A ledge finishes the top of a white headboard and takes 500 N downwards and 250 N pushing, pulling or lifting. It rests on a frame 1,600 mm wide; taking the frame's middle and the front of its 12 mm backing board as datum, the frame's face is 19 mm forward at the end stiles and 16 mm along the rail between them, and the legs' backs, near the ends only, are 37 mm behind, and the ledge should overhang both while staying within 1,850 mm wide and 100 mm deep. Five push-in pins with 8 mm sleeves rise 12 mm into it at x ±752, ±432 and 16 mm, 6 mm behind the datum, and three 3.5 mm bracket screws enter 11 mm from below at x ±560 and −16 mm, 29.5 mm behind it. Nothing may break through its top; 20,000 are made a year.

I centre an 82 mm wide board on the datum. It overhangs the frame's face by 22 mm at the stiles and 25 mm at the rail, and the legs by 4 mm, and a length of 1,651 mm carries it 25.5 mm past each end. The width also works structurally: lying flat, it resists a push from the front with 19 × 82³ / 12 = 873,000 mm⁴.

The pins set the thickness. Their sockets are 8 mm across and 12 mm deep, and 19 mm of board leaves 7 mm above them. The bracket screws get 2.5 mm pilots, also 12 mm deep, so their tips stop short of the floor. Downward load over the frame goes straight into it. On the front edge, 500 N tips the ledge about the rail's face, 25 mm behind that edge, and the pins, 22 mm behind that face, must hold 500 × 25 / 22 = 570 N between them, leaving the brackets out. Between the legs the back edge hangs 29 mm behind the backing board, and a load there twists the ledge and bends the brackets.

The section is the same throughout, with all four long edges eased by 1 mm. It can therefore be crosscut from a ripped MDF strip and drilled from the underside only, then painted. How well the sockets hold the pins under the 250 N lift and the 570 N pull, and how the ledge takes 500 N on its back edge midway between the legs, is to be tested.

The model, in FreeCAD:

```python
"""Cap. Centred over the panel's front face, with eased edges; z = 0 is its underside."""

import FreeCAD as App
import Part
from FreeCAD import Vector

PANEL_T = 12
CAP_L, CAP_W, CAP_T = 1651, 82, 19
EDGE_R = 1  # eased long edges
SMALL_PILOT_D = 2.5
CAP_PILOT = 12
PIN_HOLE_D = 8
SOCKET_DEPTH = 12
BRACKET_L = 25
BRACKET_W = 15
BRACKET_HOLE = BRACKET_L - BRACKET_W / 2
RAIL_X = 560
OUTER_CAM_X, INNER_CAM_X = 752, 432
MIDDLE_X = 16  # the middle pin and bracket stand either side of the centre
CAM_XS = (-OUTER_CAM_X, -INNER_CAM_X, MIDDLE_X, INNER_CAM_X, OUTER_CAM_X)
BRACKET_XS = (-RAIL_X, -MIDDLE_X, RAIL_X)
CAP_SOCKETS = [(x, PANEL_T / 2) for x in CAM_XS]
CAP_PILOTS = [(x, PANEL_T + BRACKET_HOLE) for x in BRACKET_XS]

cap = Part.makeBox(CAP_L, CAP_W, CAP_T, Vector(-CAP_L / 2, -CAP_W / 2, 0))
long_edges = [e for e in cap.Edges if e.BoundBox.XLength > CAP_L / 2]
cap = cap.makeFillet(EDGE_R, long_edges)

sockets = [Part.makeCylinder(PIN_HOLE_D / 2, SOCKET_DEPTH, Vector(x, y, 0)) for x, y in CAP_SOCKETS]
pilots = [Part.makeCylinder(SMALL_PILOT_D / 2, CAP_PILOT, Vector(x, y, 0)) for x, y in CAP_PILOTS]

result = cap.cut(sockets + pilots)
Part.show(result)
```
